This piece forms the upper left edge of a small rover's body frame; 50 are needed a year, for dry use. Measured from the frame's middle (forward positive), the piece's top and its outer side face, it meets: corner posts on its outer face, M3 at ±114 mm and 12 mm down, tightened from outside only; end rails under its ends, M3 at ±114 mm and 10.5 mm in; a 6 mm side plate inside, M3 at -44.5 mm (12 mm down) and -59 mm (16 mm down); and a cross member underneath, M4 at 43 mm and 10.5 mm in. The posts' inner faces stand 249 mm apart, a bearing unit on the side plate leaves 26 mm of height at -44.5 mm, and a hard landing puts up to 42 N through the side plate.

The neighbours lie on two faces at right angles, one upright and one level, so a plain angle gives every joint a flat seat. I saw it from 25 x 25 x 1.5 mm 6063-T6 stock, 249 mm long. The 25 mm leg stays under the bearing unit's 26 mm limit.

If this rail alone takes the 42 N, bending is about 1.9 N m. With the side plate's lower hole taken out, that is roughly 9 MPa, so 1.5 mm is plenty.

The same 1.5 mm holds only three turns of an M3 thread. The post screws can't be reached from inside, so their two holes are 4.2 mm, for clinch nuts. The other joints get clearance holes, 3.4 mm for M3 and 4.5 mm for M4. All are drilled in a jig.

The part in build123d (millimetres):

```python
"""Top left rail, drawn upside down: X is forward from the frame's middle, Y is inward from the outer side face, Z is down from the top."""

from build123d import *

ROCKER_X = -44.5  # the rocker pivot lies behind the middle of the body
BODY_L, BODY_W, BODY_H = 252, 168, 100
ANGLE_LEG, ANGLE_T = 25, 1.5
CORNER_IN = 12  # frame screws, from the outer edges
UPRIGHT_STEP, UPRIGHT_DROP = 14.5, 4  # the second screw of each pair
FLOOR_SCREW_X = 111.5
FLOOR_SCREW_Y = 23
M3_CLEAR = 3.4
M4_CLEAR = 4.5
TAPPING_CLEAR = 2.4
CLINCH_HOLE = 4.2  # the thin angle can't take a full M3 thread, so it has clinch nuts
SHAFT_HOLE = 10
KFL_HOLES = 37
DIFF_X = 43
ANCHOR_X = 112
ANCHOR_Y = 48.5
FRONT_SCREW_Y = 30.5
LEG_SOCKET_Y = 67
HOLDER_SCREWS = (3.5, 14.5)
FUSE_X = -117
FUSE_Y = -40
FUSE_TAB = 11.5
Y = Vector(0, 1, 0)
Z = Vector(0, 0, 1)
UP = (Align.CENTER, Align.CENTER, Align.MIN)
SIDES = {"right": -1, "left": 1}
RAIL_X, RAIL_Y, RAIL_Z = BODY_L / 2 - ANGLE_T, BODY_W / 2 - ANGLE_T, BODY_H / 2 - ANGLE_T
SCREW_X, SCREW_Y, SCREW_Z = BODY_L / 2 - CORNER_IN, BODY_W / 2 - CORNER_IN, BODY_H / 2 - CORNER_IN
UPRIGHT_Y = RAIL_Y - ANGLE_T
FUSE_SCREW = (FUSE_X + FUSE_TAB, FUSE_Y)


def at(point, z_dir=Z, x_dir=None):
    return Plane(origin=point, z_dir=z_dir, x_dir=x_dir).location


def outline(points, plane=Plane.XZ):
    with BuildSketch(plane) as sketch:
        with BuildLine():
            Polyline(*points, close=True)
        make_face()
    return sketch.sketch


def boss(start, way, d, length, mode=Mode.ADD):
    with Locations(at(start, way)):
        Cylinder(d / 2, length, align=UP, mode=mode)


def drill(start, way, d, depth):
    boss(start, way, d, depth, Mode.SUBTRACT)


def angle_holes(piece):
    """Length, and holes as (x, distance from the corner, diameter, leg)."""
    if piece == "post":
        return BODY_H, [(e * SCREW_Z, CORNER_IN, M3_CLEAR, leg) for e in (-1, 1) for leg in ("web", "flange")]
    if piece == "cross member":
        across = [(e * y, d) for e in (-1, 1) for y, d in ((SCREW_Y, M4_CLEAR), (KFL_HOLES / 2, M4_CLEAR))]
        return 2 * UPRIGHT_Y, [(y, ANGLE_LEG / 2, d, "flange") for y, d in across + [(0, SHAFT_HOLE)]]
    level, side = piece.split()
    if side in SIDES:
        turn = SIDES[side] * (1 if level == "top" else -1)
        holes = [(e * SCREW_X, CORNER_IN, CLINCH_HOLE, "web") for e in (-1, 1)]
        holes += [(e * SCREW_X, RAIL_Y - SCREW_Y, M3_CLEAR, "flange") for e in (-1, 1)]
        holes += [(turn * ROCKER_X, CORNER_IN, M3_CLEAR, "web")]
        holes += [(turn * (ROCKER_X - SIDES[side] * UPRIGHT_STEP), CORNER_IN + UPRIGHT_DROP, M3_CLEAR, "web")]
        holes += [(turn * x, RAIL_Y - LEG_SOCKET_Y, TAPPING_CLEAR, "flange") for x in HOLDER_SCREWS] * (level == "bottom")
        return 2 * RAIL_X, holes + [(turn * DIFF_X, RAIL_Y - SCREW_Y, M4_CLEAR, "flange")] * (level == "top")
    pairs = [(SCREW_Y, RAIL_Z - SCREW_Z, "web"), (SCREW_Y, RAIL_X - SCREW_X, "flange")]
    pairs += [(FRONT_SCREW_Y, RAIL_Z - SCREW_Z, "web")] * (side == "front")
    pairs += [(FLOOR_SCREW_Y, RAIL_X - FLOOR_SCREW_X, "flange")] * (level == "bottom")
    holes = [(e * x, far, CLINCH_HOLE, leg) for x, far, leg in pairs for e in (-1, 1)]
    holes += [(e * ANCHOR_Y, RAIL_X - ANCHOR_X, M3_CLEAR, "flange") for e in (-1, 1)] * (piece == "top front")
    holes += [(-FUSE_Y, RAIL_X + FUSE_SCREW[0], M3_CLEAR, "flange")] * (piece == "bottom rear")
    return 2 * UPRIGHT_Y, holes


piece = "top left"

length, holes = angle_holes(piece)
section = [(0, 0), (ANGLE_LEG, 0), (ANGLE_LEG, ANGLE_T), (ANGLE_T, ANGLE_T), (ANGLE_T, ANGLE_LEG), (0, ANGLE_LEG)]
with BuildPart() as angle:
    extrude(outline(section, Plane.YZ), length / 2, both=True)
    for x, far, d, leg in holes:
        drill((x, 0, far), Y, d, ANGLE_T) if leg == "web" else drill((x, far, 0), Z, d, ANGLE_T)

result = angle.part
```
